In a three-finger gripper a central plunger moves 3 mm down to close the fingers. Each finger's lever is joined to the plunger by a pair of identical pieces, one on each side. Please design that piece.

With the gripper open, the plunger's hole lies 5.2 mm from the gripper's axis at 39.9 mm height. The lever's hole lies 16.1 mm out at 47.8 mm. Both parts are 2.5 mm thick there and have running holes of 2.03 mm for pins 2 mm across and 5 mm long. The pair swings inside the hollow finger, which is about 9 mm wide there.

The plunger pulls with up to 110 N, shared by three fingers. When open, the pair stands at 36° to the horizontal. Side play should be small, since it shows at the fingertips. Dry and indoors, 1,200 a year.

The holes' positions put the eyes 13.5 mm apart. The rest is a flat bar, so I cut it by laser from 1 mm DC01 sheet and ream both eyes in a jig, which keeps all six alike.

The load is mild. A finger's share is 110 / 3 = 37 N, and at 36° the pair pulls with 37 / sin 36° = 62 N, or 31 N a piece. The weakest section is beside a hole: 3.6 mm of eye less 1.98 mm of hole, 1 mm thick. That gives 19 MPa.

The holes are 1.98 mm, so they grip the pins. The pins turn in the plunger and lever instead, whose 2.5 mm thickness gives a longer bearing than 1 mm of sheet, and no clips are needed. With 0.1 mm of play on each side the pair is 4.7 mm wide and clears the finger's walls.

Between the eyes the bar narrows to 2.2 mm, with 1 mm radii where it meets them.

CAD program (CadQuery, mm):

```python
"""Link."""

import cadquery as cq

PIN_TIGHT = 1.98
EYE_R = 1.8
LINK_T = 1
LINK_L = 13.5
LINK_W = 2.2

EYES = [(0, 0), (LINK_L, 0)]


def link_blank():
    bar = cq.Workplane("XY").box(LINK_L, LINK_W, LINK_T, centered=(False, True, False))
    eyes = cq.Workplane("XY").pushPoints(EYES).circle(EYE_R).extrude(LINK_T)
    return (
        bar.union(eyes)
        .edges("|Z")
        .filter(lambda e: 0 < e.Center().x < LINK_L and abs(e.Center().y) > 0.1)
        .fillet(1)
    )


link = (
    link_blank()
    .faces(">Z")
    .workplane(origin=(0, 0, 0))
    .pushPoints(EYES)
    .hole(PIN_TIGHT)
)

result = link
```
